A tank crawler raises each of its positioning beacons on a folding arm; this part is the arm itself. Origin: the pivot axis at the drive hub's face, y up the arm, x aft, z away from the hub.

- Pivot: an 8 mm shoulder screw.
- Drive hub: 52 in diameter, with three M4 threads on an 18 radius, at 90, 210 and 330° from x.
- A 5 mm stop pin, 11.5 from the pivot at -55°, stands out on the +z side.
- A fixed lug faces the hub at z 9.8, with a 1.6 washer between arm and lug.
- Two stainless clamp bars, 94 × 24 × 6, sit across the arm on the hub's side at y 105 and 229. They hold a 1.5 kg beacon.
- Loads: 10.5 N m about the pivot when struck; 30 N sideways at y 167 in handling.
- Brackish water; 24 a year.

Between hub and washer there are 8.2 mm, so the arm is a flat 8 mm plate with 0.2 of float. Stainless 316 matches the clamp bars, which can then be welded on, and it needs no coating. Laser cutting gives the whole outline; only the countersinks and the pin hole are finished afterwards.

The plate is 48 wide and ends 238 above the pivot, far enough to back all but the last 3 of the upper bar. Its foot is a half circle round the pivot, so no corner swings down as it folds.

A blow of 10.5 N m bends it on edge with 10,500/(8 × 48²/6) = 3 MPa. The weak way is sideways: 30 N × 141 mm above the hub, over 48 × 8²/6, is 8 MPa.

The M4 heads are sunk in the +z face, because the washer and lug follow directly. The pivot hole is 8.4, so the arm is centred by its hub and not by the screw.

CAD program (build123d, mm):

```python
"""Post."""

from math import cos, hypot, radians, sin
from build123d import *

CLEAR = {3: 3.4, 4: 4.5, 5: 5.5, 6: 6.6, 8: 9, 12: 13}
SUNK = {3: 6.72, 4: 8.96, 5: 11.2, 6: 13.44, 8: 17.92}  # ISO 10642 heads
DOWEL_D = 5
POST_W = 48
POST_T = 8
POST_L = 238
WORM_SCREW_R = 18
POST_STOP_R = 11.5
POST_STOP_AT = -55


def ring_of(radius, count, start=0):
    return [(radius * cos(radians(start + 360 * i / count)), radius * sin(radians(start + 360 * i / count))) for i in range(count)]


class Radius(float):
    """Rounds a corner of a turned outline, in place of a chamfer."""


def broken(corners):
    """A turned outline of corners (diameter, z) or (diameter, z, chamfer), with its chamfers drawn."""
    points = []
    for before, here, after in zip([corners[-1], *corners[:-1]], corners, [*corners[1:], corners[0]]):
        if len(here) == 2 or isinstance(here[2], Radius):
            points.append(here[:2])
            continue
        for other in (before, after):
            part = here[2] / hypot((other[0] - here[0]) / 2, other[1] - here[1])
            points.append((here[0] + (other[0] - here[0]) * part, here[1] + (other[1] - here[1]) * part))
    return points


def half_section(corners):
    face = Face(Wire.make_polygon([(d / 2, 0, z) for d, z in broken(corners)]))
    for d, z, radius in [corner for corner in corners if isinstance(corner[-1], Radius)]:
        face = face.fillet_2d(radius, [face.vertices().sort_by_distance((d / 2, 0, z))[0]])
    return face


class RoundCut(BasePartObject):
    """A hole of the given outline, down from each current location."""

    def __init__(self, corners):
        super().__init__(Solid.revolve(half_section(corners), 360, Axis.Z), mode=Mode.SUBTRACT)


def plain_hole(d, depth):
    return [(0, 0), (d, 0), (d, -depth), (0, -depth)]


def sunk_hole(m, depth):
    return [(0, 0), (SUNK[m], 0), (CLEAR[m], (CLEAR[m] - SUNK[m]) / 2), (CLEAR[m], -depth), (0, -depth)]


def on_top(points, z):
    return Locations(*[Pos(x, y, z) for x, y in points])


POST_SCREWS = ring_of(WORM_SCREW_R, 3, 90)
POST_STOP = ring_of(POST_STOP_R, 1, POST_STOP_AT)


def post_blank():
    with BuildSketch() as s:
        Circle(POST_W / 2)
        Rectangle(POST_W, POST_L, align=(Align.CENTER, Align.MIN))
        fillet(s.vertices().group_by(Axis.Y)[-1], 3)
        Circle(8.4 / 2, mode=Mode.SUBTRACT)
    return s.face()


with BuildPart() as p:
    extrude(post_blank(), POST_T)
    with on_top(POST_SCREWS, POST_T):
        RoundCut(sunk_hole(4, POST_T))
    with on_top(POST_STOP, POST_T):
        RoundCut(plain_hole(DOWEL_D, POST_T))

result = p.part
```
